- Closes the chassis side of a hub motor and carries one of its two bearings. It turns with the wheel.
- Lengths run inward from the outer face, which is flush with the rotor ring's end.
- Rotor ring: steel, bore 62.8 mm, with a stop at 6 mm.
- Bearing: 20 × 27 × 4 mm, rubber sealed, from 1.8 to 5.8 mm. Its outer ring turns with this part.
- A fixed boss of 19.9 mm passes through the middle.
- Inside, fixed parts reach to 4.8 mm from the face outside radius 17, and screw heads to 6.4 mm nearer the axis.
- Loads: 154 N radial at the bearing; 90 N trying to pull the cover out of the ring.
- Splashes and dust, IP54; 0 to 65 °C.
- 30,000 a year.

Two fits matter on this cover, the ring's and the bearing's, and they must share an axis. I die-cast it in A380 and turn only the spigot, the bearing seat, and the relief and centre hole behind it, in one chucking.

The spigot is 62.86 mm, a press of 0.06 mm. Steel shrinks less than aluminium in the cold, so the press eases. A groove 1.4 mm wide and 0.15 mm deep therefore keeps a ring of adhesive, which holds against the 90 N and seals.

The bearing seat is 27.02 mm, to be bonded, in a hub with 1.7 mm of wall. A lip on its outer side takes the axial load. The hub ends at 5.3 mm, 1.1 mm short of the screw heads. The centre hole is 21.2 mm, which leaves a gap of 0.65 mm round the boss; it keeps most dirt off the bearing's own seal.

The floor is 2.4 mm thick, and five pockets 0.6 mm deep mark the outer face. The relief and the centre hole are straight, as they are turned; the walls left as cast lean 3° or more to leave the die.

CAD program (CadQuery, mm):

```python
"""Inboard cover. The outer face lies at z = -21.5, and inward is +z."""

from math import radians, tan
import cadquery as cq

LEAD = 0.3  # lead-in chamfer on seats and spigots
DRAFT = 3  # on the walls of die castings, degrees
CAST_R = 0.8  # inside corners of die castings
TYRE_W = 43
BACK_Z = -TYRE_W / 2
MOUTH_D = 62.8
MOUTH_Z = -15.5
COVER_PRESS, BOND_W, BOND_DEPTH = 0.06, 1.4, 0.15
COVER_HOLE_D, COVER_DISC_D, COVER_STEP = 21.2, 56.6, 1.8
POCKETS, POCKET_IN_R, POCKET_OUT_R, POCKET_DEPTH, POCKET_CORNER, RIB_W = 5, 13.5, 26.4, 0.6, 1, 2
COVER_WALL, RIM_WALL, COVER_HUB_WALL, COVER_HUB_Z = 2.4, 2.2, 1.7, -16.2
BACK_BEARING, BACK_BEARING_Z = (20, 27, 4), -19.7
RING_PLAY = 0.02


def lean(height, degrees=DRAFT):
    """How far a drafted wall moves over its height."""
    return abs(height) * tan(radians(degrees))


def outline(corners):
    """A closed sketch through corners (u, v) or (u, v, blend radius); on XZ it is a half section to revolve."""
    points = [c[:2] for c in corners]
    sketch = cq.Sketch().polygon(points + points[:1])
    for u, v, blend in (c for c in corners if len(c) == 3):
        sketch = sketch.reset().vertices(cq.selectors.NearestToPointSelector((u, v, 0))).fillet(blend)
    return sketch.reset()


def bond_groove(r, z, way):
    """A shallow groove round a spigot, along z or against it. It keeps a ring of adhesive, which seals and holds when frost eases the press."""
    return [(r - depth, z + way * along * BOND_W) for depth, along in ((0, -0.5), (BOND_DEPTH, -0.25), (BOND_DEPTH, 0.25), (0, 0.5))]


def cover_section():
    """The inboard cover's half section in runs; spigot and seats are turned, the others stay as cast."""
    spigot, seat, hole, disc = (MOUTH_D + COVER_PRESS) / 2, (BACK_BEARING[1] + RING_PLAY) / 2, COVER_HOLE_D / 2, COVER_DISC_D / 2
    step, roof, rim, relief, lip = BACK_Z + COVER_STEP, BACK_Z + COVER_WALL, MOUTH_D / 2 - RIM_WALL, seat - 1, BACK_Z + 1.1
    hub, end = seat + COVER_HUB_WALL, COVER_HUB_Z
    return {
        "face": [(hole, BACK_Z), (disc, BACK_Z, LEAD), (disc + 0.15, step, LEAD)],
        "spigot": [(spigot, step), *bond_groove(spigot, (step + MOUTH_Z) / 2, 1), (spigot, MOUTH_Z - LEAD), (spigot - LEAD, MOUTH_Z), (rim, MOUTH_Z)],
        "dish": [(rim - 0.25, step + 2, CAST_R), (disc - 1, step + 2, CAST_R), (disc - 2.4, roof, CAST_R), (hub + lean(roof - end), roof, CAST_R)],
        "seats": [(hub, end), (seat + LEAD, end), (seat, end - LEAD), (seat, BACK_BEARING_Z), (relief, BACK_BEARING_Z), (relief, lip), (hole, lip)],
    }


def cover_pockets():
    sectors = (
        cq.Sketch()
        .circle(POCKET_OUT_R)
        .circle(POCKET_IN_R, mode="s")
        .parray(POCKET_OUT_R, 0, 360, POCKETS)
        .rect(1.5 * POCKET_OUT_R, RIB_W, mode="s")
        .reset()
        .vertices()
        .fillet(POCKET_CORNER)
        .reset()
    )
    return cq.Workplane("XY", origin=(0, 0, BACK_Z)).placeSketch(sectors).extrude(POCKET_DEPTH, taper=12)


pockets = cover_pockets()
cover = (
    cq.Workplane("XZ")
    .placeSketch(outline(sum(cover_section().values(), [])))
    .revolve(360, (0, 0, 0), (0, 1, 0))
    .cut(pockets)
)

result = cover
```
